The leads from a robot arm's cabinet plug into one panel, which closes a cast box at the rear of its base. From the panel's centre:

- The box's mouth is 260 × 96 mm. Its M6 threads lie at x ±141 and ±47, y ±57, and a flat rubber gasket goes between.
- One power connector: cut-out 112 × 35 mm, M4 screws on 130 × 32, flange 140 × 43.
- Two signal connectors: cut-out 49 × 35 mm, M4 on 70 × 32, flange 80 × 43.
- An air union with an M16 thread, held by a nut 28 mm across its corners.
- A battery unit, 60 × 76 mm, must come out without disturbing the plugs. Its own lid is 90 × 102 mm, with M4 screws on 78 × 90.
- The panel needs an earth point inside.
- Sealing to IP54; 1,000 a year.

Everything has to fit between two rows of screws 114 mm apart. The 102 mm lid takes the full height at the right, 1 mm clear of the screw heads. The power connector lies above the two signal connectors at the left, with 5 mm between their flanges, and the air union fills the gap beside the power connector.

The plate is 300 × 128 mm of 4.76 mm S235. Its thickness gives M4 nearly seven turns of thread, so connectors and lid screw straight into it without nuts. Of the screw holes, only the M6 ones are clear.

The battery window is 66 × 80 mm, 3 mm and 2 mm free on each side of the unit. An M4 earth thread sits between the two signal connectors, reached from the back.

Laser cutting makes all windows in one pass. Drilling and tapping follow, then tumbling to take the edges off before painting. The 17 M4 threads are plugged while the paint goes on, and the earth lead ends in a toothed ring terminal, which bites through the paint to bare steel.

The part in CadQuery (millimetres):

```python
"""Connector panel."""

import cadquery as cq


def grid(x, y, at=(0, 0)):
    return [(at[0] + u, at[1] + v) for u, v in ((x, y), (-x, y), (-x, -y), (x, -y))]


def oblong(width, height, radius, x=0, y=0):
    """A plate of the panel's thickness with rounded corners, centred on (x, y)."""
    return (
        cq.Workplane("XY")
        .center(x, y)
        .rect(width, height)
        .extrude(PANEL_T)
        .edges("|Z")
        .fillet(radius)
    )


CLEARANCE = {6: 6.6}
PANEL_T = 4.76
PANEL_SIZE = (300, 128)
PANEL_SCREWS = grid(141, 57) + grid(47, 57)

# Connectors: (window, pitch of the screws)
POWER_CONNECTOR, SIGNAL_CONNECTOR = (112, 130), (49, 70)
POWER_AT, ENCODER_AT, USER_AT = (-60, 24), (-90, -24), (-5, -24)
CONNECTORS = ((POWER_CONNECTOR, POWER_AT), (SIGNAL_CONNECTOR, ENCODER_AT), (SIGNAL_CONNECTOR, USER_AT))
AIR_PORT = (29, 24)
AIR_THREAD = 16
PANEL_EARTH = (-47.5, -28)
HATCH_AT = (93, 0)
HATCH_WINDOW = (66, 80, 4)
HATCH_SCREWS = grid(39, 45, HATCH_AT)
THREAD_D = 4
PANEL_THREADS = [p for (_, pitch), at in CONNECTORS for p in grid(pitch / 2, 16, at)] + HATCH_SCREWS + [PANEL_EARTH]

panel = oblong(*PANEL_SIZE, 6)
for (window, _), at in CONNECTORS:
    panel = panel.cut(oblong(window, 35, 2, *at))
panel = panel.cut(oblong(*HATCH_WINDOW, *HATCH_AT))

result = (
    panel.faces(">Z")
    .workplane(origin=(0, 0, 0))
    .pushPoints([AIR_PORT])
    .hole(AIR_THREAD + 0.5)
    .pushPoints(PANEL_SCREWS)
    .hole(CLEARANCE[6])
    .pushPoints(PANEL_THREADS)
    .hole(THREAD_D)
)
```
